Two legs of a scissor, each a 30 x 2 mm tube of stainless 304, cross side by side with their centre planes 32 mm apart, and each needs an eye for the common 16 mm pin. The pin's axis lies 26 mm from the tube's axis and square to it; it runs in two dry flanged bushes per leg, 18 mm outside and 12 mm long with a flange 24 mm across and 1 mm thick, one from each side. Up to 4 kN acts along the machine, the joint swings through 93 degrees in wet sewer air, and 180 are needed a year.

The eye has to become part of a stainless tube, so I mill it from 304 and TIG-weld it on.

Its width follows from the legs' spacing: 32 mm, less two 1 mm flanges and 0.2 mm of play, is 29.8 mm. I use all of it, because the force passes sideways from one leg to the other and tries to twist the eye on its pin. Bushes set far apart resist that best.

Round the bore, 18 mm once it is reamed, stands a boss of 13.5 mm radius, which leaves a 4.5 mm wall. From there the flanks slope down to a foot 50 mm long, so the load enters the thin tube gradually and the welds are long.

A saddle of 15 mm radius fits the tube. Under the reamed bore only 2 mm of lug remain, but the tube's own wall lies right behind them. The bore's chamfers are milled 0.75 mm wide, of which reaming leaves 0.5 mm to lead the bushes in.

I mill the bore to 17.5 mm only, and have it reamed to 18 H7 right through once the lug is on its leg. Welding pulls it out of round, and the bushes' 1 mm walls take the shape of their seat. A bore milled to its full 18 mm would leave no metal to true it.

The part in build123d (millimetres):

```python
"""Crossing lug."""

import math
from build123d import *

LEAD_IN = 0.5
LEG_T = 16
LEG_D = 30
CROSS_V = 26
FLANGE_T = 1
CROSS_BUSH_D = 18
REAM = 0.5  # left in the bore, which is reamed to 18 H7 once the lug is welded to its leg
BORE_D = CROSS_BUSH_D - REAM
END_PLAY = 0.2
LUG_R, LUG_FOOT, LUG_DROP, LUG_TOE = 13.5, 25, 17, 3
LUG_W = 2 * LEG_T - 2 * FLANGE_T - END_PLAY


def outline(points):
    """A face from corners (x, y) or (x, y, radius)."""
    with BuildSketch() as s:
        with BuildLine():
            Polyline(*[p[:2] for p in points], close=True)
        make_face()
        for p in points:
            if len(p) > 2 and p[2]:
                fillet(s.vertices().sort_by_distance((p[0], p[1], 0))[0], p[2])
    face = s.face()
    return face if face.normal_at().Z > 0 else -face


def lug_outline():
    toe = LUG_TOE - LUG_DROP
    lean = math.degrees(math.atan2(-toe, LUG_FOOT) + math.asin(LUG_R / math.hypot(LUG_FOOT, toe)))
    apex = toe + LUG_FOOT * math.tan(math.radians(lean))
    return outline([(-LUG_FOOT, -LUG_DROP), (LUG_FOOT, -LUG_DROP), (LUG_FOOT, toe), (0, apex, LUG_R), (-LUG_FOOT, toe)])


with BuildPart() as p:
    extrude(lug_outline(), amount=LUG_W / 2, both=True)
    Cylinder(BORE_D / 2, LUG_W, mode=Mode.SUBTRACT)
    chamfer([e for e in p.edges().filter_by(GeomType.CIRCLE) if e.radius == BORE_D / 2], LEAD_IN + REAM / 2)  # reaming leaves LEAD_IN
    with Locations((0, -CROSS_V)):
        Cylinder(LEG_D / 2, 3 * LUG_FOOT, rotation=(0, 90, 0), mode=Mode.SUBTRACT)

result = p.part
```
